One hydraulic cylinder pushes an excavator's two track frames apart and draws them together. Each end is pinned between two of these parts, which stand out level from the frame's flat wall.

Requirements, from the pin's axis:

- The wall is 48 mm away.
- A pin boss of 50.8 mm outside diameter passes through each part.
- The two parts of a pair are 37 mm apart inside, with the cylinder's eye between them.
- The cylinder pushes with 48 kN and pulls with 36 kN, shared by the pair.
- With the tracks drawn in, sliding sleeves pass on both sides, and a stop boss on one of them comes to 45.5 mm from the pin's axis: stay clear of that, fore and aft.
- Mud and water. 1,200 a year.

Each part carries 24 kN in push and 18 kN in pull, straight along its plane. That suits a flat plate: S355, 9.5 mm, laser-cut and welded to the wall.

The hole is 51.2 mm, 0.4 mm over the boss, so the boss drops in and can be lined up before welding. A 36 mm radius round it leaves about 10 mm beside the hole. In pull that is 18 kN / (20.8 × 9.5 mm²) = 91 MPa, without counting the boss.

From there the edges widen to 84 mm at the wall, which spreads the push along a longer seam: 24 kN / (84 × 9.5 mm²) = 30 MPa. Half of 84 is 42 mm, so 3.5 mm is left to the stop boss.

CAD program (CadQuery, mm):

```python
"""Gauge lug."""

import math
import cadquery as cq

T10 = 9.53
SLIP = 0.4  # play of the boss in the plate that it is welded into
EYE = {30: 50.8, 35: 57.15, 50: 76.2}  # stock tube, by pin
GAUGE_LUG = 48
RADIUS = 36
HALF_WIDTH = 42

# where the flank from the upper corner touches the round end
angle = math.atan2(HALF_WIDTH, GAUGE_LUG) + math.acos(RADIUS / math.hypot(GAUGE_LUG, HALF_WIDTH))
tx, ty = RADIUS * math.cos(angle), RADIUS * math.sin(angle)

result = (
    cq.Workplane("XY")
    .moveTo(GAUGE_LUG, -HALF_WIDTH)
    .lineTo(GAUGE_LUG, HALF_WIDTH)
    .lineTo(tx, ty)
    .threePointArc((-RADIUS, 0), (tx, -ty))
    .close()
    .moveTo(0, 0)
    .circle((EYE[30] + SLIP) / 2)
    .extrude(T10)
)
```
